Task: the spine of a laser welding head. It ties the optics body to the bracket on the robot's wrist and closes the back of the head's sheet cover, to which a hose conduit is fixed. Datum: the middle of the bracket's edge; x runs toward the weld, y across.

- Bracket, on one side: M6 threads at x = 0, y = ±13 and ±39; 6 mm pins at (0, ±54).
- Optics body, on the other side, 12 mm away: 90 mm wide, from x = −117 to 73. It has M6 threads at x = −87 and −37, y = ±34, and 6 mm pins at (−105, 0) and (−21, 0).
- Cover: its sides are 132 mm apart inside and run from x = −387 to −99. Its M4 screws enter from the sides at x = −362, −242 and −122.

The head weighs about 15 kg and must keep its aim after being removed and refitted.

The optics body sits right over the bracket, so the load only has to cross the plate's thickness and a few centimetres of length. The long upper end carries only the sheet cover and its conduit. A plain 12 mm plate of 6061 is enough, milled from flat bar and anodised.

It is 415 × 132 mm: as wide as the cover's inside and long enough to close its upper end. It ends 28 mm below the middle of the bracket's edge.

The bracket's screws lie under the optics body, so their heads are sunk 7 mm, 1 mm below the surface, with 5 mm of plate clamped beneath. The body's screws come from the other side and clamp the full 12 mm. Both joints have 6 mm pin holes right through, so the head returns to its place. The M4 threads sit at mid-thickness in the edges.

The part in build123d (millimetres):

```python
"""Back plate. The origin is the centre of the robot's wrist: the task's datum, the middle of the bracket's edge, lies at x = 217, y = 0, z = 218, and z runs from the bracket to the optics body."""

import math
from typing import NamedTuple
from build123d import *

Y = Vector(0, 1, 0)
Z = Vector(0, 0, 1)
FLIP = Rot(180, 0, 0)
FLANGE_OUT = 180
PITCH = {3: 0.5, 4: 0.7, 5: 0.8, 6: 1, 8: 1.25, 10: 1.5, 12: 1.75, 16: 2, 20: 2.5}
TAP_DRILL = {3: 2.5, 4: 3.3, 5: 4.2, 6: 5, 8: 6.8, 10: 8.5, 12: 10.2, 16: 14, 20: 17.5}
CLEARANCE = {3: 3.4, 4: 4.5, 5: 5.5, 6: 6.6, 8: 9, 10: 11, 12: 13.5, 16: 17.5, 20: 22}
COUNTERBORE = {3: 6.5, 4: 8, 5: 10, 6: 11, 8: 15, 10: 18, 12: 20, 16: 26, 20: 33}
PIN_D = 6


class Screws(NamedTuple):
    """A set of like screws. Each place lies under a head, with z pointing away from the work; grip is what the screw clamps."""
    name: str
    d: int
    length: int
    grip: float
    places: list
    standard: str = "ISO4762"

    def at(self, place, name=None):
        return self._replace(name=name or self.name, places=[place * p for p in self.places])


def spots(z_dir, points):
    return [Plane(p, z_dir=z_dir).location for p in points]


BEAM_OUT = 280
ADAPTER_T, HEAD_BRACKET_T = 25, 24
HEAD_BRACKET_FROM = FLANGE_OUT + ADAPTER_T
BACK_PLATE_T, BACK_PLATE_HALF, HEAD_TOP, BACK_PLATE_TO = 12, 66, -170, 245
BODY_DEEP = 50
BACK_PLATE_FACE = BEAM_OUT - BODY_DEEP
BACK_PLATE_SCREWS = Screws("Back plate screw", 6, 20, 5, spots(Z, [(HEAD_BRACKET_FROM + HEAD_BRACKET_T / 2, y, BACK_PLATE_FACE - 7) for y in (-39, -13, 13, 39)]))
BODY_SCREWS = Screws("Head body screw", 6, 25, BACK_PLATE_T, spots(-Z, [(x, s * 34, BACK_PLATE_FACE - BACK_PLATE_T) for x in (130, 180) for s in (-1, 1)]))
BRACKET_PINS = spots(Z, [(HEAD_BRACKET_FROM + HEAD_BRACKET_T / 2, s * 54, BACK_PLATE_FACE - BACK_PLATE_T) for s in (-1, 1)])
BODY_PINS = spots(-Z, [(x, 0, BACK_PLATE_FACE) for x in (112, 196)])
HEAD_COVER_T = 1.5
HEAD_COVER_SCREWS = [Screws(f"Head cover {side} screw", 4, 10, HEAD_COVER_T, spots(Y * s, [(x, s * (BACK_PLATE_HALF + HEAD_COVER_T), BACK_PLATE_FACE - BACK_PLATE_T / 2) for x in (-145, -25, 95)]), "ISO7380") for side, s in (("right", -1), ("left", 1))]


def outline(points, plane=Plane.XY, radius=0):
    """A closed sketch through points, with its corners rounded."""
    with BuildSketch(plane) as sketch:
        with BuildLine():
            Polyline(*points, close=True)
        make_face()
        if radius:
            fillet(sketch.vertices(), radius)
    return sketch.sketch


def turned(points, place=Location()):
    """A solid of revolution from (radius, height) points, about the z of place."""
    with BuildPart() as solid:
        revolve(outline(points, Plane.XZ), Axis.Z)
    return place * solid.part


def solid_of(points, place=Location()):
    """The same, filled to the axis."""
    return turned([(0, points[0][1]), *points, (0, points[-1][1])], place)


def drilled(d, deep, top=0):
    return [(0, -deep - 0.3 * d), (d / 2, -deep), (d / 2, top), (0, top)]


def thread_depth(screws):
    return math.ceil(screws.length - screws.grip + 1.5 * PITCH[screws.d])


def tapped(screws, through=0):
    """The holes that these screws go into; through: the wall's thickness if they pass it."""
    d, deep = screws.d, thread_depth(screws)
    tool = solid_of([(d / 2, -through - 1), (d / 2, 0)]) if through else turned(drilled(TAP_DRILL[d], deep + math.ceil(2 * PITCH[d]), -deep)[:-1] + [(d / 2, -deep), (d / 2, 0), (0, 0)])
    return [p * Pos(0, 0, -screws.grip) * tool for p in screws.places]


def passing(screws, sunk=0):
    """The holes that these screws pass; sunk: the height of the counterbore."""
    r, head = CLEARANCE[screws.d] / 2, COUNTERBORE[screws.d] / 2
    tool = solid_of([(r, -screws.grip - 1), (r, 0)] + [(head, 0), (head, sunk)] * bool(sunk))
    return [p * tool for p in screws.places]


def through(d, place, deep):
    return solid_of([(d / 2, -deep - 1), (d / 2, 1)], place)


with BuildPart() as plate:
    with BuildSketch(Plane.XY.offset(BACK_PLATE_FACE - BACK_PLATE_T)), Locations(((HEAD_TOP + BACK_PLATE_TO) / 2, 0)):
        RectangleRounded(BACK_PLATE_TO - HEAD_TOP, 2 * BACK_PLATE_HALF, 6)
    extrude(amount=BACK_PLATE_T)
    add(passing(BACK_PLATE_SCREWS, 8) + passing(BODY_SCREWS) + [h for s in HEAD_COVER_SCREWS for h in tapped(s)], mode=Mode.SUBTRACT)
    add([through(PIN_D, p * FLIP, BACK_PLATE_T) for p in BRACKET_PINS + BODY_PINS], mode=Mode.SUBTRACT)

result = plate.part
```
